Two air muscles move a dummy's shoulder, one each way. Their lower ends need a fixed point that bears on the feet of two upright rails.

1. Measured from the middle, the muscles' axes lie at ±20 mm and the rails' at ±52 mm, all in one line.
2. Each muscle has an M10 stud pointing down, with a nut above and a long nut below, 16 mm across flats. The stud leaves at most 20 mm for this part.
3. Each rail's foot is 10 × 16 mm, the longer side along the line, with a tapped M4 hole in its middle.
4. Both muscles pull up with 950 N at mid-range; at the end of the swing one pulls 1450 N and the other 500 N.
5. No metal structure, so that radar sees only the clothing.
6. Twenty a year.

The muscles pull between two supports, so this is a short beam in bending. I mill it from 16 mm phenolic laminate sheet, which is stiff, is not metal and leaves 4 mm of the stud's clamping length unused.

The weakest section is at a stud's hole. With 950 N on each muscle the moment there is 950 × 32 = 30 N m. The plate is 32 wide, less a 10.5 mm hole, which gives 917 mm³ and 33 MPa. At the end of the swing the more heavily loaded rail carries 1158 N and the stress rises to 40 MPa.

Toward the rails the moment falls to nothing, so the plate tapers from 32 to 16 mm at its ends. It is 124 long, which covers both feet. Two 4.5 mm holes take the rails' screws. These only hold the parts together, since the muscles pull the plate against the rails. The corners have 3 mm radii, which a cutter can follow.

The part in build123d (millimetres):

```python
"""Muscle anchor."""

from functools import cache
from build123d import *

CLEAR_4 = 4.5
CLEAR_10 = 10.5
SEAT_T = {"trunk": 12, "head": 8, "shoulder": 16, "elbow": 8, "hip": 12, "knee": 16}  # what a stud's two nuts clamp
PULLEY = {"trunk": 31, "head": 13, "shoulder": 20, "elbow": 12, "hip": 35, "knee": 22}  # radius to the middle of the cord
RAIL_Y = 52
ANCHOR_W, ANCHOR_L, ANCHOR_END = 32, 124, 16  # the plate between the feet of two rails, and its width at the ends
CUT = Mode.SUBTRACT


def both(size):
    return -size, size


ANCHOR_HOLES = {CLEAR_10: [(0, y) for y in both(PULLEY["shoulder"])], CLEAR_4: [(0, y) for y in both(RAIL_Y)]}


@cache
def make_muscle_anchor():
    """A laminate plate that a shoulder's muscles pull against the feet of two rails: 33 MPa with both at 950 N."""
    edge = [(ANCHOR_END / 2, -ANCHOR_L / 2), (ANCHOR_W / 2, -30), (ANCHOR_W / 2, 30), (ANCHOR_END / 2, ANCHOR_L / 2)]
    with BuildPart() as anchor:
        with BuildSketch() as shape:
            Polygon(*edge, *((-x, -y) for x, y in edge), align=None)
            fillet(shape.vertices(), 3)
            for d, spots in ANCHOR_HOLES.items():
                with Locations(*spots):
                    Circle(d / 2, mode=CUT)
        extrude(amount=-SEAT_T["shoulder"])
    return anchor.part


result = make_muscle_anchor()
```
